The steering bolt of a skateboard truck needs a nut that stays in the aluminium base for good. Measure from the nut's shoulder, up toward the bolt's head.

The base has a 12.5 mm bore running 13 mm up from the shoulder face. Below that face is a pocket with side walls 15.2 mm apart at their closest. The deck crosses the axis 12.4 mm below the shoulder, 19° from square.

The bolt is 3/8-24. Its plain 9.525 mm shank ends 7 mm above the shoulder, and its thread runs on to 7 mm below. The rider may tighten it by 3 mm and no more. A nylon friction ring, 12.2 across and 2.5 tall with six half-round grooves of 0.5 mm radius in its rim, must be held at the deck end.

Loads: 2,000 N of pull, and 1,330 N sideways on the bolt 30.5 mm up. Damp use. 100,000 a year.

One piece has to guide the bolt, take its pull and hold the friction ring. Cold-formed C10C steel suits all three: it heads well in volume and is soft enough to crimp. Zinc plating covers the damp.

The sleeve is 12.52 mm for a press fit and 12.7 long, so it ends 0.3 below the top of the bore. That press alone can't be relied on to keep the nut in: a bore reamed to H7 may measure 12.518, which leaves 0.002 of grip before the sleeve's own tolerance. So the sleeve has a straight knurl of 40 ridges standing 0.1 proud a side, from 1.5 below its top end down to the shoulder, to bite into the aluminium. The hexagon is 14.3 across flats and 16.5 across corners, too wide to turn in the pocket.

The upper 8.7 mm is a plain 9.65 bore that bears on the full shank, so the sideways load doesn't fall on the thread alone. The thread is 7 mm long, from 3 below the shoulder to 4 above. The shank lands on it after exactly 3 mm of tightening. On half the pitch cylinder, 2,000 / 97 mm² is 21 MPa in shear.

A collar with a 1 mm wall closes over the nylon ring, and six ribs in its grooves stop it from turning.

CAD program (CadQuery, mm):

```python
"""Sleeve nut."""

import math

import cadquery as cq

KING_D = 9.525
SLEEVE_D, SLEEVE_L, SLEEVE_LEAD, HEX_AF, HEX_H = 12.52, 12.7, 0.3, 14.3, 3
GUIDE_D, SLEEVE_THREAD_L = 9.65, 7  # above its thread, the sleeve's plain bore carries the kingpin's shank
SLEEVE_PILOT, KNURL_PROUD, KNURL_RIDGES = 1.5, 0.1, 40  # below its plain end, a straight knurl bites into the base's bore
COLLAR_D, COLLAR_WALL, LIP_BORE = 14.2, 1, 11
LOCK_D = COLLAR_D - 2 * COLLAR_WALL
STAKES, STAKE_D = 6, 1  # the collar is staked into grooves in the ring's rim, so that the ring cannot turn
LOCK_H = 2.5


def sleeve_nut_open(collar_h):
    """The shoulder bears at z = 0; the collar stands straight, as it does before crimping."""
    hexagon = cq.Workplane("XY").polygon(6, HEX_AF / math.cos(math.pi / 6)).extrude(-HEX_H)
    collar = (
        cq.Workplane("XY", origin=(0, 0, -HEX_H))
        .circle(COLLAR_D / 2)
        .circle(LOCK_D / 2)
        .extrude(-collar_h)
    )
    # Square bars, sunk so that one corner of each stands proud of the sleeve
    knurl = (
        cq.Workplane("XY")
        .polarArray(SLEEVE_D / 2 - KNURL_PROUD, 180 / KNURL_RIDGES, 360, KNURL_RIDGES)
        .polygon(4, 4 * KNURL_PROUD)
        .extrude(SLEEVE_L - SLEEVE_PILOT)
    )
    return (
        cq.Workplane("XY")
        .circle(SLEEVE_D / 2)
        .extrude(SLEEVE_L)
        .faces(">Z")
        .edges()
        .chamfer(SLEEVE_LEAD)
        .union(hexagon)
        .union(collar)
        .union(knurl)
        .faces(">Z")
        .workplane()
        .hole(KING_D)
        .faces(">Z")
        .workplane()
        .cskHole(GUIDE_D, GUIDE_D + 2 * SLEEVE_LEAD, 90, SLEEVE_L + HEX_H - SLEEVE_THREAD_L)
    )


def stakes():
    return (
        cq.Workplane("XY")
        .polarArray(LOCK_D / 2, 180 / STAKES, 360, STAKES)
        .circle(STAKE_D / 2)
        .extrude(LOCK_H)
    )


lip = (
    cq.Workplane("XY", origin=(0, 0, -HEX_H - LOCK_H))
    .circle(COLLAR_D / 2)
    .circle(LIP_BORE / 2)
    .extrude(-COLLAR_WALL)
)

result = (
    sleeve_nut_open(LOCK_H)
    .union(stakes().translate((0, 0, -HEX_H - LOCK_H)))
    .union(lip)
    .faces("<Z")
    .edges(cq.selectors.RadiusNthSelector(-1))
    .fillet(0.8 * COLLAR_WALL)
)
```
